Outer link of a palletizing robot, from elbow drive to wrist. Datum: elbow axis, with y = 0 midway between the wrist's cheeks; x to the wrist, y left, z up. Millimetres.

- Reducer, from the left: spigot Ø176, flange Ø212 seated at y = 30, 16 M8 on Ø195, Ø8 dowel at x = 97.5. Grease ports.
- Motor, from the right, face at y = −40: pilot Ø110, four M8 on Ø145; shaft seal 35 × 52 × 7.
- Wrist pin Ø42 at x = 930, between cheeks 90 apart.
- Pin load 850 N down and 1.4 kN towards the elbow; 2.5 and 3 kN in hard starts. The push towards the elbow comes from the wrist's levelling rod, at y = 120.
- Stop buffers Ø25, M6 studs, at radius 134, y = 71, on both sides of 37° and 204° from x towards z.
- Neighbouring hub Ø212 turns from y = 82 outward.
- Ø32 harness enters right at x = 222, with its holder near x = 122; wrist leads leave upward at x = 515, clipped at x = 592.
- M12 lifting point.
- 300 a year.

Drive, cables and wrist all meet in this link, so I make it one hollow ductile-iron casting, milled from both sides. A welded box would need the same machining and a separate hub.

A Ø232 hub holds the reducer on the left and the motor on the right. From it a box with 13 mm walls, 9.5 mm in a shallow panel on the right, tapers from about 170 × 110 mm near the hub to 69 × 78 mm at the wrist. Its weak section is the cable opening on top, 515 mm out: 2.5 kN × 0.415 m over about 78 cm³ is 13 MPa, and the push along the link adds 1 MPa. The rod behind this push lies 120 mm to the left, so it also bends the link sideways: 3 kN × 0.12 m over about 93 cm³ is 4 MPa more, 18 MPa in all. Stiffness and casting set the wall, not strength.

The wrist eye is 84 mm wide, 3 mm clear of each cheek. Cores form the hollow; windows in both sides support them and later give access to the cables. Two cast lugs carry the four buffers and are cut back round the neighbouring hub.

CAD program (build123d, mm):

```python
"""Forearm."""

import math
from functools import cache
from typing import NamedTuple
from build123d import *

FOREARM = 930
DRAFT = 1.5
SLOPE = math.tan(math.radians(DRAFT))
STOCK = 3  # on cast faces that are machined
BLEND, SMALL_BLEND = 8, 3  # where a boss or rib meets a cast wall
LEAD_IN, SEAT_LEAD_IN = 0.8, 1.5  # the second where a seal or a pressed bearing goes in
DRILL_POINT = 140
FIXTURE_D = 6.6  # holes by which a casting is screwed down for milling


class Thread(NamedTuple):
    pitch: float
    clear: float  # clearance hole
    head: float  # ISO 4762
    key: float
    seat: float  # counterbore


M = {3: Thread(0.5, 3.4, 5.5, 2.5, 6.5), 4: Thread(0.7, 4.5, 7, 3, 8), 5: Thread(0.8, 5.5, 8.5, 4, 10),
     6: Thread(1, 6.6, 10, 5, 11), 8: Thread(1.25, 9, 13, 6, 15), 10: Thread(1.5, 11, 16, 8, 18),
     12: Thread(1.75, 13.5, 18, 10, 20), 16: Thread(2, 17.5, 24, 14, 32), 20: Thread(2.5, 22, 30, 17, 34)}
SUNK_HEAD = 2.24  # ISO 10642 head, in thread diameters


def top(z, x=0, y=0):
    return Plane((x, y, z), x_dir=(1, 0, 0), z_dir=(0, 0, 1))


def under(z, x=0, y=0):
    return Plane((x, y, z), x_dir=(1, 0, 0), z_dir=(0, 0, -1))


def left(y, x=0, z=0):
    return Plane((x, y, z), x_dir=(-1, 0, 0), z_dir=(0, 1, 0))


def right(y, x=0, z=0):
    return Plane((x, y, z), x_dir=(1, 0, 0), z_dir=(0, -1, 0))


def front(x, y=0, z=0):
    return Plane((x, y, z), x_dir=(0, 1, 0), z_dir=(1, 0, 0))


def rear(x, y=0, z=0):
    return Plane((x, y, z), x_dir=(0, -1, 0), z_dir=(-1, 0, 0))


def polar(r, angle):
    return r * math.cos(math.radians(angle)), r * math.sin(math.radians(angle))


def ring(d, count, start=0):
    return [polar(d / 2, start + 360 * k / count) for k in range(count)]


def on(face, points, lift=0):
    """Places on a face."""
    return [face.location * Pos(x, y, lift) for x, y in points]


def outline(*points):
    """A closed outline through corners (x, y) or (x, y, radius)."""
    with BuildSketch() as shape:
        Polygon(*[p[:2] for p in points], align=None)
        for x, y, *radius in points:
            if radius and radius[0]:
                fillet(shape.vertices().sort_by_distance((x, y, 0))[0], radius[0])
    return shape.sketch


def oblong(w, h, r, x=0, y=0):
    """A rectangle with round corners; a circle or a slot where the corners meet."""
    with BuildSketch() as shape:
        with Locations((x, y)):
            if w == h == 2 * r:
                Circle(r)
            elif min(w, h) == 2 * r:
                SlotOverall(max(w, h), 2 * r, rotation=0 if w > h else 90)
            else:
                RectangleRounded(w, h, r)
    return shape.sketch


def turned(profile):
    """The body that a profile of (radius, z) corners sweeps about z."""
    with BuildPart() as body:
        revolve(Plane.XZ * outline(*profile), axis=Axis.Z)
    return body.part


def drum(d, z0, z1, parting, edges=(0, 0)):
    """A cast boss along z, with draft away from the parting and rounded edges."""
    mid = min(max(parting, z0), z1)
    waist = [(d / 2, mid)] if z0 < mid < z1 else []
    return turned([(0, z0), (d / 2 - (mid - z0) * SLOPE, z0, edges[0]), *waist,
                   (d / 2 - (z1 - mid) * SLOPE, z1, edges[1]), (0, z1)])


def slab(shape, plane, out, back=0, edge=0, draft=DRAFT):
    """A cast plate that stands out of a plane, and back from it, with draft and rounded edges."""
    with BuildPart() as body:
        for height, way in ((out, plane.z_dir), (back, -plane.z_dir)):
            if height:
                face = (plane * shape).face()
                with BuildPart() as half:
                    extrude(face if face.normal_at().dot(way) > 0 else -face, amount=height, taper=draft)
                    if edge:
                        fillet(half.faces().sort_by(Axis((0, 0, 0), way))[-1].edges(), edge)
    return body.part


class Flat(NamedTuple):
    """A milled face: width, height and corner radius of what is cleared above it."""
    face: Plane
    size: tuple
    high: float = STOCK + 1

    def waste(self):
        return [extrude(self.face * oblong(*self.size), amount=self.high, dir=self.face.z_dir, mode=Mode.PRIVATE)]


def spot(face, d, high=STOCK + 1):
    return Flat(face, (d, d, d / 2), high)


class Bore(NamedTuple):
    """A stepped bore with a lead-in: (diameter, depth) from the face, widest first."""
    face: Plane
    steps: list
    seats: tuple = ()  # the diameters that take a seal or a pressed bearing; each has a lead-in of its own

    def lead(self, d):
        return SEAT_LEAD_IN if d in self.seats else LEAD_IN * (d == self.steps[0][0])

    def waste(self):
        profile, above = [(0, 0)], 0
        for d, depth in self.steps:
            lead = self.lead(d)
            profile += [(d / 2 + lead, -above)] * (lead > 0) + [(d / 2, -above - lead), (d / 2, -depth)]
            above = depth
        return [self.face * turned([*profile, (0, -above)])]


class Holes(NamedTuple):
    """Like holes in a face. Kinds: plain, tapped, reamed, sunk. The seat is a counterbore's (diameter, depth)."""
    face: Plane
    at: list
    d: float
    depth: float
    kind: str = "plain"
    seat: tuple = (0, 0)
    pitch: float = 0  # of a fine thread
    high: float = 0  # how far metal may stand above the face

    @property
    def lead(self):
        return self.pitch or M[self.d].pitch

    @property
    def drill(self):
        """Diameter and depth of the drilled hole."""
        if self.kind == "tapped":
            return round(self.d - self.lead + 0.001, 1), self.depth + 2.5 * self.lead
        if self.kind == "reamed":
            return self.d - 0.2, self.depth + 2
        return (M[self.d].clear if self.kind == "sunk" else self.d), self.depth

    def places(self, lift=0):
        """Where the screws' heads bear."""
        return on(self.face, self.at, lift - self.seat[1])

    def waste(self):
        d, depth = self.drill
        profile = [(0, self.high)]
        if self.kind == "sunk":
            rim = SUNK_HEAD * self.d / 2
            profile += [(rim, 0), (d / 2, d / 2 - rim)]
        elif self.seat[0]:
            profile += [(self.seat[0] / 2, self.high), (self.seat[0] / 2, -self.seat[1]), (self.d / 2, -self.seat[1])]
        else:
            profile += [(self.d / 2, self.high)]
        if self.kind in ("tapped", "reamed"):
            profile += [(self.d / 2, -self.depth), (d / 2, -self.depth)]
        hole = turned([*profile, (d / 2, -depth), (0, -depth - d / 2 / math.tan(math.radians(DRILL_POINT / 2)))])
        return [place * hole for place in on(self.face, self.at)]


def machine(*cuts):
    """Cuts these features into the part that is being built."""
    add([body for feature in cuts for body in feature.waste()], mode=Mode.SUBTRACT)


def plug_port(face, at, depth):
    """Grease port for a DIN 908 M10x1 plug."""
    return Holes(face, at, 10, depth, "tapped", seat=(16, 1), pitch=1, high=1)


def clip_thread(x, y, z):
    """For a P-clip, square to a top face that has draft along y."""
    return Holes(top(z, x, y).rotated((-DRAFT, 0, 0)), [(0, 0)], 5, 12, "tapped")


def clip_pad(holes, parting, out, back):
    """The cast pad under a P-clip"""
    (x, y, z), high = holes.face.origin, 16
    return slab(oblong(46, high, 3, x, z - high / 2 + (y - parting) * SLOPE), right(parting), out, back, edge=2)


class Servo(NamedTuple):
    square: float
    length: float  # of the frame
    cap: tuple  # over the encoder: diameter, length
    flange: float
    pilot: tuple  # diameter, length
    screw: int
    circle: float
    shaft: tuple  # diameter, length from the face


SERVO_3KW = Servo(130, 166, (72, 38), 14, (110, 5), 8, 145, (22, 57))


class Reducer(NamedTuple):
    """A cycloidal reducer, measured back from its output face."""
    flange: float  # diameter of the case's flange
    faces: tuple  # the flange's two faces
    body: float  # the case's spigot
    length: float
    carrier: float
    pilot: tuple  # on the output face: diameter, length
    screws: tuple  # through the flange: thread, circle, count
    thread: int  # in the output face
    hub: float  # diameter of the input
    ratio: float
    dowel: tuple  # diameter, length
    dowels: tuple  # where they stand in the case's flange and in the output face
    zero: tuple  # the hole in the case's flange for the zeroing pin
    proud: float = 0  # how far the planets stand out behind the case


ELBOW_GEAR = Reducer(212, (26, 52), 176, 86, 146, (70, 4), (8, 195, 16), 10, 35, 141, (8, 20), ((-97.5, 0), (49, 0)), (96, 0))
SEAL_35 = (35, 52, 7)
ELBOW_BUFFER = (25, 15, 6, 10)


def case_circle(gear):
    _, circle, count = gear.screws
    return ring(circle, count, 180 / count)


def reamed_hole(face, at, way, d, depth):
    """A reamed hole in a face (way 1), or in the one that lies on it (-1). Its x points away from the face's centre."""
    mouth = face.from_local_coords((*at, 0))
    return Holes(Plane(mouth, x_dir=mouth - face.origin, z_dir=face.z_dir * way), [(0, 0)], d, depth, "reamed")


def case_dowel(gear, output, way=1):
    """The hole for the dowel that clocks a reducer's case in its seat"""
    return reamed_hole(output.offset(-gear.faces[1]), gear.dowels[0], way, gear.dowel[0], gear.dowel[1] / 2 + 1)


def motor_seat(face, servo, seal, thread):
    """Pilot, lip seal's seat and tapped holes for a servo."""
    pilot, deep = servo.pilot
    bore = Bore(face, [(pilot, deep + 1), (seal[1], deep + 2 + seal[2])], (seal[1],))
    return bore, Holes(face, ring(servo.circle, 4, 45), servo.screw, thread, "tapped")


def input_hole(face, seal, wall):
    """The hole for a reducer's input. It is bored with the reducer's seat, and the servo's pilot is then centred on it."""
    return Bore(face, [(seal[0] + 6, wall)])


ELBOW_LUG_ANGLES, ELBOW_LUG_R, ELBOW_LUG_T, ELBOW_BUFFER_Y = (37, 204), 134, 36, 71


def lug_face(y):
    """From the middle of a forearm's lug."""
    return ELBOW_LUG_T / 2 - y * SLOPE


ELBOW_Y = 82  # the elbow reducer's output face
ELBOW_HUB_D = 212
HOLDER_SCREWS = [(-28, 0), (28, 0)]
FOREARM_ROWS = [(0, 108, -108), (155, 90, -80), (310, 79, -61), (465, 69, -50), (620, 58, -42), (775, 47, -36), (FOREARM, 36, -33)]  # x, top, bottom
FOREARM_HALF_W = (58, 39)  # at the elbow and at the wrist
FOREARM_WALL, FOREARM_ROOM = 13, (112, 868)
FOREARM_HUB_D, FOREARM_HUB_Y, ELBOW_MOTOR_Y = 232, (-61, ELBOW_Y - 4), -40
WRIST_EYE_D, WRIST_EYE_W = 80, 84
FOREARM_PANEL = [(180, 62, 14), (180, -50, 14), (465, -30, 900), (835, -16, 12), (835, 24, 12)]
PANEL_DEPTH = 3.5
FOREARM_WINDOW, HARNESS_HOLE, WRIST_CABLE_X = (425, 8), (222, 3), 515
CABLE_PORT, HARNESS_PORT = (78, 52, 26), right(-50, *HARNESS_HOLE)
WRIST_CABLE_PORT = top(64, WRIST_CABLE_X).rotated((0, 4, 0))
FOREARM_PAD, FOREARM_PAD_W = (60, 16, 3, 702, 49), 56  # on top
FOREARM_SIDE = right(PANEL_DEPTH - FOREARM_HALF_W[0]).rotated((0, 0, math.degrees(math.atan2(FOREARM_HALF_W[0] - FOREARM_HALF_W[1], FOREARM))))
ELBOW_ROOM_Y, WRIST_PIN_D = -11, 42
LIFTING_LUG = [(14, 100), (20, 146, 6), (64, 146, 6), (84, 80)]


def forearm_half_w(x):
    return FOREARM_HALF_W[0] + (FOREARM_HALF_W[1] - FOREARM_HALF_W[0]) * x / FOREARM


ELBOW_BORE = Bore(left(FOREARM_HUB_Y[1]), [(ELBOW_GEAR.flange + 2, 48), (ELBOW_GEAR.body, 86)], (ELBOW_GEAR.body,))
ELBOW_DOWEL, ELBOW_INPUT = case_dowel(ELBOW_GEAR, left(ELBOW_Y)), input_hole(left(ELBOW_ROOM_Y), SEAL_35, 20)
ELBOW_THREADS = Holes(left(ELBOW_Y - ELBOW_GEAR.faces[1]), case_circle(ELBOW_GEAR), 8, 22, "tapped")
ELBOW_MOTOR_PAD = spot(right(ELBOW_MOTOR_Y), 176, 24)
ELBOW_MOTOR_BORE, ELBOW_MOTOR_THREADS = motor_seat(ELBOW_MOTOR_PAD.face, SERVO_3KW, SEAL_35, 14)
ELBOW_PORTS = plug_port(ELBOW_MOTOR_PAD.face, [(0, 77), (0, -77)], 34)
WRIST_EYE_FACES = [spot(left(WRIST_EYE_W / 2, FOREARM), WRIST_EYE_D + 4), spot(right(-WRIST_EYE_W / 2, FOREARM), WRIST_EYE_D + 4)]
WRIST_PIN_BORE = Bore(WRIST_EYE_FACES[0].face, [(WRIST_PIN_D, WRIST_EYE_W + STOCK)])
WRIST_SET_SCREW = Holes(under(-WRIST_EYE_D / 2, FOREARM), [(0, 0)], 8, 24, "tapped")
FOREARM_HOLDER_SEAT = Flat(right(-53, 122, 48).rotated((0, -50, 0)), (80, 36, 8), 10)
FOREARM_HOLDER_THREADS = Holes(FOREARM_HOLDER_SEAT.face, HOLDER_SCREWS, 6, 16, "tapped")
FOREARM_CLIP_THREAD = clip_thread(592, 13, 65)
HARNESS_FLANGE_SCREWS = [(x, side * z) for x, z in ((-10, 33), (36, 24)) for side in (1, -1)]
HARNESS_FLANGE_THREADS = Holes(FOREARM_SIDE.shift_origin(FOREARM_SIDE.from_local_coords((*HARNESS_HOLE, 0))), HARNESS_FLANGE_SCREWS, 4, 11, "tapped")
FOREARM_FIXTURE = [Holes(left(FOREARM_HALF_W[0], *HARNESS_HOLE), [(-24, 0), (24, 0)], FIXTURE_D, 2 * FOREARM_WALL),
                   *(Holes(face, [(0, -14), (0, 14)], FIXTURE_D, WRIST_EYE_W / 2) for face in (left(WRIST_EYE_W / 2, FOREARM - 54), right(-WRIST_EYE_W / 2, FOREARM - 54)))]
LIFTING_THREAD = Holes(top(146, 42, -8), [(0, 0)], 12, 22, "tapped", high=1)
ELBOW_BUFFER_SEATS = [Holes(Plane(Rot(0, -angle, 0) * Plane((ELBOW_LUG_R, ELBOW_BUFFER_Y, way * lug_face(ELBOW_BUFFER_Y)), z_dir=(0, SLOPE, way)).location),
                            [(0, 0)], ELBOW_BUFFER[2], ELBOW_BUFFER[3] + 1, "tapped", high=1) for angle in ELBOW_LUG_ANGLES for way in (-1, 1)]


def forearm_body(inset):
    with BuildPart() as body:
        sections = []
        for x, upper, lower in FOREARM_ROWS:
            y, upper, lower = forearm_half_w(x) - inset, upper - inset, lower + inset
            r, fall = (6 if inset else 11), y * SLOPE
            sections.append(front(x) * outline((0, lower), (y, lower + fall, r), (y, upper - fall, r), (0, upper), (-y, upper - fall, r), (-y, lower + fall, r)))
        loft(sections)
    return body.part


@cache
def forearm_skin():
    with BuildPart() as forearm:
        add(forearm_body(0))
        add(slab(outline(*FOREARM_PANEL), FOREARM_SIDE, PANEL_DEPTH + 2, draft=-35), mode=Mode.SUBTRACT)
        add(left(0) * drum(FOREARM_HUB_D, *FOREARM_HUB_Y, 0, (10, 3)))
        fillet(forearm.edges(Select.NEW), BLEND)
        add(right(ELBOW_MOTOR_Y - STOCK) * turned([(0, 0), (82, 0, 4), (85, 30), (0, 30)]), mode=Mode.SUBTRACT)
        add(left(0, FOREARM) * drum(WRIST_EYE_D, -WRIST_EYE_W / 2 - STOCK, WRIST_EYE_W / 2 + STOCK, 0))
        fillet(forearm.edges(Select.NEW), BLEND)
        add(slab(outline(*LIFTING_LUG), right(0), 28, 12, edge=4))
        fillet(forearm.edges(Select.NEW), SMALL_BLEND)
        add([slab(oblong(*FOREARM_PAD), right(0), FOREARM_PAD_W / 2, FOREARM_PAD_W / 2, edge=2), clip_pad(FOREARM_CLIP_THREAD, 0, 4, 33)])
        lug = slab(oblong(45, ELBOW_LUG_T, 5, ELBOW_LUG_R - 4), right(0), 0, ELBOW_BUFFER_Y + ELBOW_BUFFER[0] / 2 + 0.5)
        lug -= left(FOREARM_HUB_Y[1] - 6) * turned([(0, 0), (ELBOW_HUB_D / 2, 0), (ELBOW_HUB_D / 2 + 14, 14), (0, 14)])  # clear of the lower arm's hub
        add([Rot(0, -angle, 0) * lug for angle in ELBOW_LUG_ANGLES])
    return forearm.part


@cache
def forearm_rooms():
    """The hollow with its windows, and the reducer's room."""
    with BuildPart() as hollow:
        add(forearm_body(FOREARM_WALL))
        split(bisect_by=front(FOREARM_ROOM[0] + 20))
        split(bisect_by=rear(FOREARM_ROOM[1]))
        extrude(right(90, *FOREARM_WINDOW) * oblong(88, 40, 16), amount=180, dir=(0, -1, 0))
        for face in (HARNESS_PORT, WRIST_CABLE_PORT):
            extrude(face * oblong(*CABLE_PORT), amount=30, both=True)
    return hollow.part, left(0) * turned([(0, -80), (17, -80), (17, ELBOW_ROOM_Y), (84, ELBOW_ROOM_Y, 4), (84, 34), (103, 34), (103, 120), (0, 120)])


with BuildPart() as forearm:
    add(forearm_skin())
    add(forearm_rooms(), mode=Mode.SUBTRACT)
    machine(ELBOW_BORE, ELBOW_THREADS, ELBOW_MOTOR_PAD, ELBOW_MOTOR_BORE, ELBOW_MOTOR_THREADS, ELBOW_PORTS)
    machine(ELBOW_DOWEL, ELBOW_INPUT, FOREARM_CLIP_THREAD, HARNESS_FLANGE_THREADS)
    machine(*WRIST_EYE_FACES, WRIST_PIN_BORE, WRIST_SET_SCREW, FOREARM_HOLDER_SEAT, FOREARM_HOLDER_THREADS, LIFTING_THREAD, *ELBOW_BUFFER_SEATS, *FOREARM_FIXTURE)

result = forearm.part
```
